- A rubber lip seal keeps rain out of a turret's upper bearing. It needs a hard, smooth track on the shaft.
- Shaft: steel, 69.96 mm where the track goes. The bearing, of 70 bore, is pressed on over this same end first, so the shaft can't be thicker here.
- Heights from the bearing's inner ring: the seal, for an 80 mm track, stands from 3 to 10. A flange that is screwed to the shaft's end has its underside at 12 and must seat on the shaft alone.
- Speed: 10 turns a minute. No load but the lip's.
- Damp air and grease, -20 to +55 °C. Water must not creep along the shaft.
- One per turret, 12 a year.

Because the bearing has to pass first, the 80 mm track must be a separate ring: 70 inside, 80 outside. I turn it from stainless 303, which won't rust under the lip as plain steel would, and grind the outside. At 10 turns a minute the lip slides at only 42 mm/s, so the steel needs no hardening.

It is 11.7 mm long. That covers the seal's whole width and stops 0.3 short of the flange, which therefore seats on the shaft's end. The ring stands against the bearing and is bonded to the shaft. The bond holds it against the lip's drag and also closes the path for water underneath. Both ends have 0.5 mm chamfers, which narrow them to 79 mm. That alone doesn't lead the lip on safely: unstretched, it is 1 to 2 mm smaller than its 80 mm track, and the edge could cut it. So the seal goes on over a thin, greased fitting sleeve, whose nose tapers to 75 mm and whose skirt reaches over the chamfer onto the ground face. It is drawn off upward before the flange is screwed on.

The part in FreeCAD (millimetres):

```python
"""Seal sleeve. Bonded to the shaft against the top bearing's inner ring; the lip seal runs on its ground face.
The upper face of that inner ring, from which the brief counts heights, is at z = 181 here."""

import FreeCAD as App
import Part
from FreeCAD import Vector

LEAD_IN = 0.5
AZ_D, AZ_W = 70, 20  # 7014 and 6014
AZ_COLLAR = 80
TOP_BEARING = 161
SEAL_IN = AZ_COLLAR
SEAL_W = 7
SEAL_Z = TOP_BEARING + AZ_W + 3
FLANGE_LOW = SEAL_Z + SEAL_W + 2


def ring(inside, outside, z0, z1, edge=LEAD_IN):
    r0, r1 = inside / 2, outside / 2
    points = [
        Vector(r0, 0, z0 + edge),
        Vector(r0, 0, z1 - edge),
        Vector(r0 + edge, 0, z1),
        Vector(r1 - edge, 0, z1),
        Vector(r1, 0, z1 - edge),
        Vector(r1, 0, z0 + edge),
        Vector(r1 - edge, 0, z0),
        Vector(r0 + edge, 0, z0),
    ]
    profile = Part.Face(Part.makePolygon(points + points[:1]))
    return profile.revolve(Vector(0, 0, 0), Vector(0, 0, 1), 360)


sleeve = ring(AZ_D, SEAL_IN, TOP_BEARING + AZ_W, FLANGE_LOW - 0.3)

result = sleeve
Part.show(result)
```
